A family camera drone should look like a serious one, and two dummy sensors in its nose help with that. This part is the dummy. It does nothing but look like a small lens.

- It fits a round hole, 6.0 mm across, whose axis runs fore and aft. The hole pierces a wall only 1.2 mm thick, which slants back at 28° toward the craft's side. A rib stands behind part of the hole, 4.4 mm aft of where the piece's face belongs; on the hole's axis that face stands 0.5 mm proud of the wall.
- From in front it must read as a lens set back in a barrel, with no way to see into the craft.
- It carries no load, but must stay put in knocks and outdoor use.
- The same piece serves left and right, so 200,000 are needed a year.

Since it only has to look right, one piece of black ABS replaces a barrel and a separate lens. Injection moulding suits 200,000 a year, and a body of revolution needs no left and right versions.

The barrel is 5.9 mm across, which leaves 0.1 mm in the hole for cement, and 4.4 mm long, so it bottoms on the rib. In its mouth a shallow dome sits 0.3 mm behind the rim, inside a conical recess; that gives the look of glass set back. The dome is solid with the barrel, so nothing shows behind it.

From the back the piece is hollow up to 1.8 mm from its face. That leaves walls of 1.0 to 1.5 mm, so the face doesn't sink as it cools. A 0.3 mm chamfer at the inner end leads it into the hole.

The part in CadQuery (millimetres):

```python
"""Front lens. An ornament: a barrel with a blind lens in its mouth. z runs forward, from its face."""

import math

import cadquery as cq

GLUE_PLAY = 0.1  # on a cemented round seat
FRONT_LENS_D = 6
FRONT_LENS_LONG = 4.4

r = (FRONT_LENS_D - GLUE_PLAY) / 2

# the lens: a dome with its crown on the axis at z = -0.3, and its rim at z = -0.8
dome_r = ((r - 1.4) ** 2 + 0.5**2) / (2 * 0.5)
half_angle = math.asin((r - 1.4) / dome_r) / 2
dome_mid = (dome_r * math.sin(half_angle), -0.3 - dome_r * (1 - math.cos(half_angle)))

lens = (
    cq.Workplane("XZ")
    .moveTo(0, -1.8)
    .lineTo(r - 1.3, -1.8)
    .lineTo(r - 1.2, -FRONT_LENS_LONG)
    .lineTo(r - 0.3, -FRONT_LENS_LONG)
    .lineTo(r, 0.3 - FRONT_LENS_LONG)
    .lineTo(r, -0.2)
    .lineTo(r - 0.2, 0)
    .lineTo(r - 0.9, 0)
    .lineTo(r - 1.4, -0.8)
    .threePointArc(dome_mid, (0, -0.3))
    .close()
    .revolve(360, (0, 0), (0, 1))
)

result = lens
```
